- Finger grip for a clamp screw on a cymbal stand.
- It turns an M6 x 30 hex screw, 10 mm across flats with a head 4 mm high, and must never slip on it or come off.
- Datum: the screw's tip when the clamp is tight. The face of the clamp's boss is then 11.5 mm from the tip, and the knob must not touch it.
- Torque: 1 N m in normal use, 2 N m from a strong hand.
- Handled at every set-up, indoors, and knocked in transport.
- Three to a stand: 60,000 a year.

Moulding PA6-GF30 round the screw's head gives a grip that can't slip or work loose, because the hexagon carries the torque and the plastic closes over it.

The head's underside lies 16.5 mm deep, so 13.5 mm of screw stands out and the knob stays 2 mm off the boss when tight. There are 5.5 mm of nylon above the head.

The wing spans 33 mm, so 1 N m takes 1 / 0.033 = 30 N from thumb and finger. It is 16 mm thick, with an arched top, and starts 8 mm up a 14 mm hub, which leaves room for fingertips underneath. The wings are cored from below to 2.5 mm walls, so they cool evenly and don't sink.

CAD program (FreeCAD, mm):

```python
"""Wing knob. Moulded over the head of a clamp screw.

z = 0 is the hub's end, which faces the boss; the screw's tip is at z = -13.5, and the crown is up.
"""

import FreeCAD as App
import Part
from FreeCAD import Vector
from math import cos, radians, sin, sqrt, tan

PLAY = 0.4
DRAFT = 1
WING_DRAFT = 1.5
WALL = 2.5
SCREW_D = 6
SCREW_L = 30
WING_KNOB = (33, 16, 14, 8, 23, 26)
KNOB_DEPTH = 16.5  # the screw's head lies so deep in the knob


def slope(length, angle):
    return length * tan(radians(angle))


def oval(span, thick):
    """Four tangent arcs."""
    tip = thick / 4
    side = tip + ((span / 2 - tip) ** 2 + (thick / 2 - tip) ** 2) / (thick - 2 * tip)
    x, y = span / 2 - tip, side - thick / 2
    return [(x, 0, tip), (0, -y, side), (-x, 0, tip), (0, y, side)]


def outline(plan, z, inset=0):
    """A closed wire of tangent arcs (x, y, radius); hollow arcs have a negative radius."""
    arcs = [(Vector(x, y, z), r) for x, y, r in plan]
    joints = [
        c1 + (c2 - c1) * ((r1 - inset) / (r1 - r2))
        for (c1, r1), (c2, r2) in zip(arcs, arcs[1:] + arcs[:1])
    ]
    edges = []
    for i, (centre, r) in enumerate(arcs):
        start, end = joints[i - 1], joints[i]
        middle = centre + ((start + end) * 0.5 - centre).normalize() * abs(r - inset)
        edges.append(Part.Arc(start, middle, end).toShape())
    return Part.Wire(edges)


def arched(plan, neck, crown, radius):
    """A plan drawn up from the neck with draft, and topped by an arch."""
    top = crown + 1
    body = Part.makeLoft(
        [outline(plan, neck), outline(plan, top, slope(top - neck, WING_DRAFT))], True, True
    )
    arch = (
        Part.makeCylinder(radius, 2 * radius, Vector(0, 0, -radius))
        .rotated(Vector(0, 0, 0), Vector(1, 0, 0), 90)
        .translated(Vector(0, 0, crown - radius))
    )
    return body.common(arch)


def grip(span, thick, hub_d, neck, tips, crown):
    """An arched wing on a round hub, cored out from below."""
    radius = (span**2 / 4 + (crown - tips) ** 2) / (2 * (crown - tips))
    plan = oval(span, thick)
    tip_x, _, tip = plan[0]
    _, side_y, side = plan[1]

    # the pocket keeps clear of the hub, and has rounded corners there
    hub = hub_d / 2 + PLAY / 2
    corner = WALL / 2
    y = ((side - WALL - corner) ** 2 - (hub + corner) ** 2 - side_y**2) / (-2 * side_y)
    x = -sqrt((hub + corner) ** 2 - y**2)
    pocket = arched(
        [
            (-tip_x, 0, tip - WALL),
            (0, -side_y, side - WALL),
            (x, -y, corner),
            (0, 0, -hub),
            (x, y, corner),
            (0, side_y, side - WALL),
        ],
        neck,
        crown - WALL,
        radius - WALL,
    )

    stem = Part.makeCone(hub_d / 2 - slope(neck, DRAFT), hub_d / 2, neck)
    wing = arched(plan, neck, crown, radius)
    rim = [
        edge
        for face in wing.Faces
        if isinstance(face.Surface, Part.Cylinder)
        for edge in face.Edges
    ]
    return (
        wing.makeFillet(WALL, rim)
        .cut(pocket)
        .cut(pocket.rotated(Vector(0, 0, 0), Vector(0, 0, 1), 180))
        .fuse(stem)
        .removeSplitter()
    )


def hex_bolt(d, length, across_flats, head):
    shank = Part.makeCylinder(d / 2, length, Vector(0, 0, -length))
    r = across_flats / cos(radians(30)) / 2
    corners = [Vector(r * cos(radians(a)), r * sin(radians(a)), 0) for a in range(0, 360, 60)]
    hexagon = Part.Face(Part.makePolygon(corners + corners[:1]))
    return hexagon.extrude(Vector(0, 0, head)).fuse(shank)


def make_clamp_screw():
    return hex_bolt(SCREW_D, SCREW_L, 10, 4)


result = grip(*WING_KNOB).cut(make_clamp_screw().translated(Vector(0, 0, KNOB_DEPTH)))
Part.show(result)
```
